This pinion takes the drive from a small motor into the gearbox of a robot vacuum's side brush. Distances run from the motor's mounting face. The knurled shaft is 2.0 mm thick and ends at 5.8 mm; a cover plate fills the first 2.0 mm, and another gear on the same axis begins at 7.0 mm. The mating wheel is acetal with 50 teeth of module 0.6, 20° pressure angle and a profile shift of −0.3; its teeth lie from 2.8 to 6.0 mm, and its axis is 18 mm away. The first reduction must be 5:1. The motor runs at 4,500 rpm and peaks at about 5 mN m in a jam. 100,000 are needed yearly.

A 5:1 reduction from 50 teeth gives 10 teeth. The standard centre distance is 0.3 × 60 = 18 mm, so a shift of +0.3 balances the wheel's −0.3. It also thickens the roots and reduces undercut. Each tooth is thinned by 0.07 mm for backlash.

I mould it in PA6, because nylon against acetal wears less than acetal on itself. At 5 mN m the tooth force is 5 / 3 = 1.7 N, or about 3 MPa at the root over the 3.2 mm face.

The pinion is 4.3 mm long and sits from 2.4 to 6.7 mm, covering the wheel's teeth. Its bore is 1.96 mm for a press fit on the knurl, with a lead-in. The bore is blind: a 0.9 mm floor meets the shaft's end and sets the depth without a gauge.

The model, in CadQuery:

```python
"""Side pinion. z = 0 is its open end, 2.4 mm from the motor's mounting face; z runs away from the motor."""

from math import acos, cos, degrees, dist, pi, radians, sin, tan
import cadquery as cq

KNURL = 0.04
PINION_Z = 2.4
PINION_CAP = 0.9


def polar(r, angle):
    return (r * cos(radians(angle)), r * sin(radians(angle)))


def teeth(module, count, turn=0):
    """An involute gear, 20 deg, with a tooth at the angle turn. Pinions are shifted by +0.3 and wheels by -0.3."""
    shift, alpha = (0.3 if count < 17 else -0.3), radians(20)
    pitch = module * count / 2
    base, tip, root = pitch * cos(alpha), pitch + module * (0.9 + shift), pitch - module * (1.25 - shift)
    involute = lambda r: tan(acos(base / r)) - acos(base / r)
    half = lambda r: degrees(module * (pi / 2 + 2 * shift * tan(alpha) - 0.12) / (2 * pitch) + involute(pitch) - involute(max(r, base)))
    low = base + 0.02 if base > root + 0.05 else root
    step = 360 / count
    profile = cq.Workplane("XY").moveTo(*polar(low, turn - half(low)))
    for k in range(count):
        a = turn + k * step
        flank = lambda s: [polar(r, a + s * half(r)) for r in (low, 0.6 * low + 0.4 * tip, tip)]
        rising, falling = flank(-1), flank(1)[::-1]
        profile = profile.threePointArc(*rising[1:]).lineTo(*falling[0]).threePointArc(*falling[1:])
        gap = [polar(low, a + half(low)), polar(root, a + half(low)), polar(root, a + step - half(low)), polar(low, a + step - half(low))]
        for p, q in zip(gap, gap[1:]):
            if dist(p, q) > 1e-6:
                profile = profile.lineTo(*q)
    return profile.close()


module, count = 0.6, 10
shaft, reach = 2.0, 5.8  # the motor's shaft and its reach
length = reach - PINION_Z + PINION_CAP
bore = shaft - KNURL

# Straight hole with a lead-in
hole = cq.Workplane("XY").circle(bore / 2).extrude(length - PINION_CAP)
lead_in = cq.Workplane("XY").circle((bore + 0.6) / 2).extrude(0.29, taper=45)

result = teeth(module, count).extrude(length).cut(hole).cut(lead_in)
```
